- Covers and guides a steel trip lever on the front of a 6 mm panel, and stops it at both ends of its swing.
- Datum: the lever's 8 mm pivot pin, x outboard, y up. The pin's grip through panel and block is 28 mm.
- Lever: 8 mm thick; one arm 24 mm wide reaches outboard to x = 57, another, as wide beside the block, hangs down. The hanging arm swings 30° inboard and 1.5° outboard.
- A removable 8 mm holding pin passes through block, lever and panel at x = 45.
- The panel has 6.6 mm holes at (-31, 3) and (67, 3).
- While a crew rigs the lander, the pivot bears 2.4 kN and the holding pin 2.1 kN. Afterwards the pivot bears 0.54 kN.
- Seawater and silt; 5 a year.

The pin's 28 mm grip less the 6 mm panel leaves a 22 mm block. A pocket 9 mm deep in its back gives the 8 mm lever 1 mm of play for silt, and leaves 13 mm of material to support the pins.

The pocket's outline does the stopping. Its roof slopes by 1.5° over the outboard arm, and its inboard wall leans by 30° beside the hanging arm. The underside is open, so the lever swings out freely and silt falls out.

Polyethylene sheet is enough. The lever lies nearer the panel, so the block takes about 40% of the pivot's load: 0.4 x 2,400 / (8 x 13) = 9 MPa while rigging, and 2 MPa after that, which matters in a plastic that creeps.

The block is 116 x 39 mm, which puts solid material round both panel holes, outside the pocket. Outline, pocket and holes are routed from one side.

The part in CadQuery (millimetres):

```python
"""Right trip block."""

import math
import cadquery as cq

FRP_T = 6  # wall of the pultruded sections and panels
CLEAR = {3: 3.4, 4: 4.5, 5: 5.5, 6: 6.6, 8: 9}
PIN_HOLE = 8.3
PIN_GRIP = 28
LEVER_SLOT = 9
TRIP_SWING = 30
TRIP_W = 24
TRIP_BLOCK_X, TRIP_BLOCK_Y, TRIP_BLOCK_T, TRIP_BOLTS = (-40, 76), (-20, 19), PIN_GRIP - FRP_T, ((-31, 3), (67, 3))  # outboard and up from the lever's pin
COCK_ARM = 45
TRIP_OVER = 1.5
TRIP_WAY_END = COCK_ARM + TRIP_W / 2 + 0.5


def trip_way(side):
    """The room that the lever sweeps. The wall over its short arm and the wall inboard of its long one are the stops."""
    swing, over, out, low = math.radians(TRIP_SWING), math.radians(TRIP_OVER), TRIP_WAY_END, TRIP_BLOCK_Y[0] - TRIP_W
    roof = [(x, TRIP_W / 2 / math.cos(over) + x * math.tan(over)) for x in (out, 0)]
    wall = [(-TRIP_W / 2 / math.cos(swing) + y * math.tan(swing), y) for y in (TRIP_W / 2 * math.sin(swing), low)]
    floor = cq.Workplane("XY", origin=(0, 0, TRIP_BLOCK_T - LEVER_SLOT))
    return (
        floor.polyline([(side * x, y) for x, y in [*roof, *wall, (out, low)]])
        .close()
        .extrude(LEVER_SLOT)
        .edges("|Z")
        .edges(cq.selectors.NearestToPointSelector((side * out, TRIP_W / 2, TRIP_BLOCK_T - LEVER_SLOT / 2)))
        .fillet(8)
        .union(floor.circle(TRIP_W / 2 + 0.5).extrude(LEVER_SLOT))
    )


side = 1

block = (
    cq.Workplane("XY")
    .center(side * sum(TRIP_BLOCK_X) / 2, sum(TRIP_BLOCK_Y) / 2)
    .rect(TRIP_BLOCK_X[1] - TRIP_BLOCK_X[0], TRIP_BLOCK_Y[1] - TRIP_BLOCK_Y[0])
    .extrude(TRIP_BLOCK_T)
    .edges("|Z")
    .fillet(5)
    .cut(trip_way(side))
    .faces(">Z")
    .workplane(origin=(0, 0, TRIP_BLOCK_T))
    .pushPoints([(0, 0), (side * COCK_ARM, 0)])
    .hole(PIN_HOLE)
    .faces(">Z")
    .workplane(origin=(0, 0, TRIP_BLOCK_T))
    .pushPoints([(side * x, y) for x, y in TRIP_BOLTS])
    .hole(CLEAR[6])
)

result = block
```
